Needed 120,000 times a year, this part spreads a spring's push over eight feet and turns with them under a post that stands still. With heights from the puzzle's centre along the post, the post has a 7.2 mm stem and a 12.6 mm flange whose underside is at 29.8 mm, pressing with 6 N and at worst 52 N; the feet begin 3.85 mm from the axis and have their tops on 3° cones about the two cross axes, which widen outward and have a 28.4 mm radius at 3.75 mm from the puzzle's centre. The necks of the surrounding pieces leave a square of 15.2 mm, the roof above is a ball of 32.1 mm radius, and when other layers turn, feet slide in from the sides, sometimes 2 degrees out of line.

The plate must bear on the feet without play and still let misaligned feet slip under it. It is ABS from a two-plate mould, parted at the flange's seat.

A 14.8 mm square fits between the necks and covers about 3.5 mm of each foot. The flange sits in a 12.9 mm round seat at 29.8 mm, round an 8.2 mm bore that passes over the stem. The underside follows the feet's own 3° cones, since the spring closes any gap there, and that leaves 1.4 mm of plate under the flange at the bore and 1.3 mm at the flange's rim.

A square corner would be struck by a passing foot. The corners are therefore rounded at 3 mm and rise at 12° like the tips of skis, and the straight sides have a lead-in about 0.4 mm wide and 0.3 mm high. The crown follows a ball of 31.5 mm radius, 0.6 mm below the roof, so the plate can't wedge there when it tilts.

The model, in CadQuery:

```python
"""Centre plate."""

import math
import cadquery as cq

LAYER = 15
PLAY = 0.2  # between layers; drawn open, though the springs close it where the pieces bear
WALL, LAND, LEAD_IN, ROOT = 1.2, 0.6, 0.5, 0.4
DRAFT = 0.6
HOOK_DRAFT = 3
BALL, HOOK = 32, 28.5  # top and underside of the rim of the hidden middle layer
RIM, WEB = LAYER / 2, LAYER / 4  # half widths of that layer
PLATE_ROUND = 3
PLATE_RAMP = 12
PILLAR_TOP = 31
FLANGE_SEAT = 12.9
PLATE_BORE = 8.2
GAP = PLAY / 2
FLANGE_UNDER = PILLAR_TOP - WALL
X, Y, Z = cq.Vector(1, 0, 0), cq.Vector(0, 1, 0), cq.Vector(0, 0, 1)


def tan(degrees):
    return math.tan(math.radians(degrees))


def turned(*profile, axis=Z):
    """A profile of (radius, height) revolved about an axis."""
    back = -X if axis == Z else -Z
    plane = cq.Plane((0, 0, 0), back, back.cross(axis))
    return cq.Workplane(plane).polyline(profile).close().revolve(360, (0, 0, 0), (0, 1, 0))


def ball(radius):
    return cq.Workplane(cq.Plane((0, 0, 0), (-1, -1, -1), (1, -1, 0))).sphere(radius)


def drum(axis, radius, at, cone, floor):
    """A conical drum about a turning axis, with this radius at that height."""
    side = [(radius + (h - at) * tan(cone), h) for h in (floor, BALL)]
    return turned((0, floor), *side, (0, BALL), axis=axis)


def hook(axis, grow, floor):
    """What lies under the rim of a hidden layer."""
    return drum(axis, HOOK + grow, WEB, HOOK_DRAFT, floor)


outline = cq.Sketch().rect(2 * RIM - PLAY, 2 * RIM - PLAY).vertices().fillet(PLATE_ROUND)
plate = (
    cq.Workplane("XY", origin=(0, 0, FLANGE_UNDER))
    .placeSketch(outline)
    .extrude(BALL - HOOK, taper=DRAFT)
    .mirror("XY", (0, 0, FLANGE_UNDER), union=True)
    .intersect(ball(BALL - LEAD_IN))  # clear of the roof above, so that it can't wedge there
)

seat = (
    cq.Workplane("XY", origin=(0, 0, FLANGE_UNDER))
    .circle(FLANGE_SEAT / 2)
    .extrude(BALL - FLANGE_UNDER)
    .faces("<Z")
    .edges()
    .fillet(ROOT)
)
bore = cq.Workplane("XY").circle(PLATE_BORE / 2).extrude(BALL)
plate = plate.cut(seat).cut(bore)

for axis in (X, Y, -X, -Y):  # no play here: the spring presses the plate on the feet
    plate = plate.cut(hook(axis, -GAP, WALL))
    plate = plate.cut(
        turned((0, RIM - LAND), (HOOK, RIM - LAND), (HOOK + LEAD_IN, RIM), (0, RIM), axis=axis)
    )  # lead-in

heel, rise = HOOK - LEAD_IN, RIM * tan(PLATE_RAMP)  # the corners rise like the tips of skis
plate = plate.intersect(turned((0, heel - rise), (2 * RIM, heel + rise), (2 * RIM, BALL), (0, BALL)))

result = plate
```
